A removable strip of deck, 790 mm long, lies between two hatches and comes out when the engine does. At each end it butts against the fixed deck, and your part ties the two together from below.

Take the middle of the butt joint as origin, x across the joint. Both sides have a flat floor 6 mm thick, level underneath. M6 screws come down through it at x ±25, y ±43.

One lid's latch and the next lid's hinges pull the strip upward with 300 N in all, from the squeeze of their seals. Rainwater and salt reach the joint, which is bedded in sealant. We need 20 a year.

The worst reading of the load is 300 N at mid-strip with both ends held stiffly: 300 × 790 / 8 = 29.6 N m at the joint. A flat plate 116 mm wide and 5 mm thick has a section modulus of 428 mm³ across its screw holes, so it sees 69 MPa. Stainless steel 316 carries that easily and stands the salt.

It is cut by laser, since twenty a year justify no tool and nothing needs bending. At 90 × 116 mm it leaves 20 mm from the screws' centres to the edge across the joint and 15 mm along it. The four holes are 6.6 mm, which lets the strip settle before the screws are tightened. The corners have an 8 mm radius, kinder to hands working under the deck.

CAD program (build123d, mm):

```python
"""Splice plate."""

from build123d import *

ADD = Mode.ADD
CUT = Mode.SUBTRACT
SIDES = (1, -1)  # either side of the middle, in x and in y
SPLICE, SPLICE_HOLES = (90, 116, 5), [(x * 25, y * 43) for x in SIDES for y in SIDES]


def sized(points, d):
    return [(*p, d) for p in points]


def outline(points):
    """A face through (u, v) or (u, v, corner radius)."""
    with BuildSketch() as sketch:
        Polygon(*[p[:2] for p in points], align=None)
        for u, v, radius in (p for p in points if len(p) > 2):
            fillet(sketch.vertices().sort_by_distance((u, v, 0))[0], radius)
    return sketch.face()


def oblong(width, length, radius=0, at=(0, 0)):
    return [(at[0] + a * width / 2, at[1] + b * length / 2, *([radius] if radius else [])) for a, b in ((1, 1), (-1, 1), (-1, -1), (1, -1))]


def prism(points, plane, start, end, mode=ADD):
    extrude(plane.offset(start) * outline(points), end - start, dir=plane.z_dir, mode=mode)


def along_z(points, z0, z1, mode=ADD):
    prism(points, Plane.XY, z0, z1, mode)


def drill(holes, z0, z1, place=Location()):
    """Holes (x, y, d) along z."""
    add([Solid.make_cylinder(d / 2, z1 - z0, Plane((x, y, z0))).moved(place) for x, y, d in holes], mode=CUT)


points = oblong(*SPLICE[:2], 8)
t = SPLICE[2]
holes = sized(SPLICE_HOLES, 6.6)

with BuildPart() as flat:
    along_z(points, 0, t)
    if holes:
        drill(holes, 0, t)

result = flat.part
```
